- Lower end of a welded pedestal from which a robot arm hangs.
- Datum: the arm's turning axis, seen from below. Above the plate stand the pedestal's 10 mm walls: two with outer faces at y = ±260, 440 wide; two with outer faces at x = ±212.
- Below it comes the arm's base, an octagon 610 across, with eight M20 screws at (±192, ±240) and (±240, ±192), put in from below, and two 12 mm dowels at (230, 230) and (−230, −230).
- The base is open at the top, about 546 mm square with round corners. In each corner a land about 150 mm wide reaches in to 252 mm from the axis and carries the screws and dowels. The plate must close this room against solvent vapour, with liquid sealant in the joint.
- Hanging load 5.1 kN, tipping moment 3.5 kN m; the joint must be flat.
- One per robot, 40 a year.

The plate is both flange and lid, so it has no opening in the middle. I cut it from 25 mm S355 as an octagon 620 mm across, which covers the base's rim all round.

Welding will pull it out of flat. I therefore face it to 23 mm afterwards, and only then tap the eight M20 threads and ream the dowel holes, in the same jig as the base. Threads in the plate save nuts inside the closed pedestal, and 23 mm gives more than one diameter of engagement.

The worst screw carries 4 × 3,500/(8 × 0.614) + 5,100/8 = 3.5 kN. It stands at most 28 mm outside a wall, so the plate bends with about 98 N m. Over a 100 mm strip that is 11 MPa. The thickness serves the threads and flatness more than strength.

CAD program (FreeCAD, mm):

```python
"""Foot plate. The origin is on the arm's axis, on the walls' side; z points down, to the face for the base."""

import math
import FreeCAD as App
import Part
from FreeCAD import Vector


def polar(radius, *angles):
    return [Vector(radius * math.cos(math.radians(a)), radius * math.sin(math.radians(a)), 0) for a in angles]


def four_times(x, y, start=0):
    """The points (x, -y) and (x, y), turned about Z to start and on by quarter turns."""
    turns = [App.Rotation(Vector(0, 0, 1), start + 90 * k) for k in range(4)]
    return [turn.multVec(Vector(x, side * y, 0)) for turn in turns for side in (-1, 1)]


BASE_BOLT_AT = 305
BASE_SPOTS = four_times(BASE_BOLT_AT, 34, 45)
BASE_DOWELS = polar(BASE_BOLT_AT + 20, 45, 225)
FOOT_T = 23  # faced after welding, for the base
FOOT_HALF, FOOT_FLAT = 310, 230  # the foot plate shuts the base's purged room
FOOT_HOLES = [(BASE_SPOTS, 20), (BASE_DOWELS, 12)]  # (spots, diameter): tapped M20, reamed 12


def octagon(half, flat):
    corners = four_times(half, flat)
    return Part.Face(Part.makePolygon(corners + corners[:1]))


plate = octagon(FOOT_HALF, FOOT_FLAT).extrude(Vector(0, 0, FOOT_T))
upright = [e for e in plate.Edges if abs(e.CenterOfMass.z - FOOT_T / 2) < 0.01]
plate = plate.makeFillet(20, upright)

holes = [Part.makeCylinder(d / 2, FOOT_T + 1, spot - Vector(0, 0, 0.5)) for spots, d in FOOT_HOLES for spot in spots]
result = plate.cut(holes)
Part.show(result)
```
